- Insulates the rear end of a wound stator and carries its terminals. Datum: the stack's end face, plus outward; angles from +x.
- Stack: 48.1 mm outside, 27 mm bore, twelve 3 mm teeth every 30° from 0°, the yoke's inner faces flat and 21.4 mm from the axis; 1.4 mm holes at 22.2 mm radius, at 90°, 240°, 300°. Slot liners stand out 3 mm.
- Coils: 0.315 mm wire wound tight over each tooth, between 14.9 and 21.2 mm radius; they reach 5.4 mm at the inner end and 7.1 mm at the outer.
- 24 terminal pins, 0.5 mm square, two to a tooth: 22.3 mm out along it, 2 mm to each side.
- Circuit board: 46.9 mm across, 1.6 mm thick, underside at 8.2 mm, with 1.3 mm edge notches at 22.95 mm radius, at 15°, 135°, 285°.
- A paper tube of 47.4 mm bore surrounds it.
- 480 V, 120 °C, soldering, then potted in resin.
- 12,000 a year.

Soldering heat at the pins and 120 °C in service point to PPS. With 40 % glass it stays stiff under the wire's pull, and it moulds well in thin sections.

On each tooth lies a pad 3.8 mm high, just above the liners' ends, with edges rounded to 0.8 mm so that the enamel isn't bent over a corner. A post at the inner end and a wall on the yoke keep the turns between them. The wall is 6.6 mm high and 47.4 mm across, to fill the paper tube. That is 0.5 mm lower than the coil beside it, so with the wall alone the top layer of wire could slip over towards the pins. A lip at the wall's inner edge on each tooth, midway between the two pins, holds it back. The lip is 2 mm wide and 1 mm thick, and reaches up to 7.5 mm: 0.4 mm above the coil, and still 0.7 mm clear of the board.

The pins go into round seats of 0.65 mm, 2.5 mm deep. A 0.5 mm square measures 0.71 mm across its corners, so only its edges cut in and the thin wall isn't burst. Three raised seats with tapered pegs hold the board at 8.2 mm.

Three pegs underneath enter the stack. Their uneven spacing lets the cap go on one way only. It all pulls straight from a two-plate mould.

The part in FreeCAD (millimetres):

```python
"""Rear end cap. It also carries the terminal pins, and three pegged seats for the board."""

import math
import FreeCAD as App
import Part
from FreeCAD import Vector


def polar(radius, degrees):
    return radius * math.cos(math.radians(degrees)), radius * math.sin(math.radians(degrees))


LEAD_IN = 0.5
TEETH = 12
TOOTH_W = 3
YOKE_FACE = 21.4
FIRST_TOOTH, HALF_SLOT = 60, 180 / TEETH
TOOTH_ANGLES = [FIRST_TOOTH + 2 * HALF_SLOT * k for k in range(TEETH)]
PEG_D = 1.3
PEG_L = 2.5
PEGS = [polar(22.2, a) for a in (90, 240, 300)]
LINER_OUT = 3
REAR_CAP_D = 47.4
CAP_WALL_H = 6.6
CAP_POST_H = 6
CAP_INSIDE = 13.7
CAP_DRAFT = 0.5
CROWN_R = 0.8  # the wire bends over this, above the liner's end
COIL_IN = 14.9
LIP_R, LIP_W, LIP_T, LIP_TOP = 22, 2, 1, 7.5  # the coil's top layer stands above the wall, and a lip on each tooth keeps it in
TERMINALS = [(22.3, -2), (22.3, 2)]
TERMINAL_SEAT_D, TERMINAL_SINK = 0.65, 2.5  # only a pin's edges cut into its round seat
BOARD_UP = 8.2
BOARD_T = 1.6
BOARD_SEAT = (1.2, 3.5)
BOARD_PEG_D = 1.1
BOARD_PEG_R = 22.95
BOARD_PEG_ANGLES = (15, 135, 285)
ORIGIN, Z_AXIS = Vector(0, 0, 0), Vector(0, 0, 1)


def inset(height):
    """How far a drafted face leans over that height."""
    return height * math.tan(math.radians(CAP_DRAFT))


def block(x, y, height, lean_x, lean_y):
    """A block standing centred on the origin, its sides leaning in by lean_x and lean_y at the top."""
    shape = Part.makeWedge(-x / 2, 0, -y / 2, -y / 2 + lean_y, -x / 2 + lean_x,
                           x / 2, height, y / 2, y / 2 - lean_y, x / 2 - lean_x)
    return shape.rotated(ORIGIN, Vector(1, 0, 0), 90)


def yoke_outline(apothem, z):
    """The polygon inside the wall, with a flat on each tooth."""
    radius = apothem / math.cos(math.radians(HALF_SLOT))
    points = [Vector(*polar(radius, a + HALF_SLOT), z) for a in TOOTH_ANGLES]
    return Part.makePolygon(points + points[:1])


def turn(place, degrees):
    """A place in plan, turned about the axis."""
    return polar(math.hypot(*place), degrees + math.degrees(math.atan2(place[1], place[0])))


def end_cap(d):
    """One moulding covers an end of the stack, at z = 0: a wall on the yoke, and on each tooth a crowned pad with a post, between which the coil lies."""
    top, half = LINER_OUT + CROWN_R, TOOTH_W / 2
    pad = Part.makeBox(YOKE_FACE + LEAD_IN - CAP_INSIDE, TOOTH_W, top, Vector(CAP_INSIDE, -half, 0))
    crown = [e for e in pad.Edges
             if e.CenterOfMass.z > top - 0.01 and abs(e.CenterOfMass.y) > half - 0.01]
    pad = pad.makeFillet(CROWN_R, crown)
    post_h = CAP_POST_H - LINER_OUT
    post = block(COIL_IN - CAP_INSIDE, TOOTH_W, post_h, inset(post_h), inset(post_h))
    post.translate(Vector((CAP_INSIDE + COIL_IN) / 2, 0, LINER_OUT))
    tooth = pad.fuse(post).removeSplitter()

    drafted_h = CAP_WALL_H - LINER_OUT
    lower = Part.makeCylinder(d / 2, LINER_OUT)
    lower = lower.cut(Part.Face(yoke_outline(YOKE_FACE, 0)).extrude(Vector(0, 0, LINER_OUT)))
    upper = Part.makeCone(d / 2, d / 2 - inset(drafted_h), drafted_h, Vector(0, 0, LINER_OUT))
    upper = upper.cut(Part.makeLoft([yoke_outline(YOKE_FACE, LINER_OUT),
                                     yoke_outline(YOKE_FACE + inset(drafted_h), CAP_WALL_H)], True, True))
    wall = lower.fuse(upper).removeSplitter()

    teeth = [tooth.rotated(ORIGIN, Z_AXIS, a) for a in TOOTH_ANGLES]
    pegs = [Part.makeCone(PEG_D / 2 - 0.1, PEG_D / 2, PEG_L, Vector(*place, -PEG_L)) for place in PEGS]
    return wall.multiFuse(teeth + pegs).removeSplitter()


def board_seat():
    """A drafted slot shape, standing on the origin with its length along y."""
    width, length = BOARD_SEAT
    height = BOARD_UP - CAP_WALL_H
    lean = inset(height)
    straight = length - width
    middle = block(width, straight, height, lean, 0)
    end = Part.makeCone(width / 2, width / 2 - lean, height, Vector(0, straight / 2, 0), Z_AXIS, 180)
    return middle.multiFuse([end, end.rotated(ORIGIN, Z_AXIS, 180)]).removeSplitter()


def terminals(tooth):
    """Where the pins for the start and the end of that tooth's coil stand."""
    return [turn(place, TOOTH_ANGLES[tooth]) for place in TERMINALS]


ALL_TERMINALS = [place for tooth in range(TEETH) for place in terminals(tooth)]
BOARD_PEGS = [polar(BOARD_PEG_R, a) for a in BOARD_PEG_ANGLES]

cap = end_cap(REAR_CAP_D)

seat = board_seat().translated(Vector(BOARD_PEG_R, 0, CAP_WALL_H))
seats = [seat.rotated(ORIGIN, Z_AXIS, a) for a in BOARD_PEG_ANGLES]

lip_h = LIP_TOP - CAP_WALL_H
lip = block(LIP_T, LIP_W, lip_h, inset(lip_h), inset(lip_h)).translated(Vector(LIP_R, 0, CAP_WALL_H))
lips = [lip.rotated(ORIGIN, Z_AXIS, a) for a in TOOTH_ANGLES]
cap = cap.multiFuse(seats + lips).removeSplitter()

board_pegs = [Part.makeCone(BOARD_PEG_D / 2, BOARD_PEG_D / 2 - 0.1, BOARD_T, Vector(*place, BOARD_UP))
              for place in BOARD_PEGS]
cap = cap.multiFuse(board_pegs).removeSplitter()

pin_seats = [Part.makeCylinder(TERMINAL_SEAT_D / 2, TERMINAL_SINK, Vector(*place, CAP_WALL_H - TERMINAL_SINK))
             for place in ALL_TERMINALS]
cap = cap.cut(Part.makeCompound(pin_seats)).removeSplitter()

result = cap
Part.show(result)
```
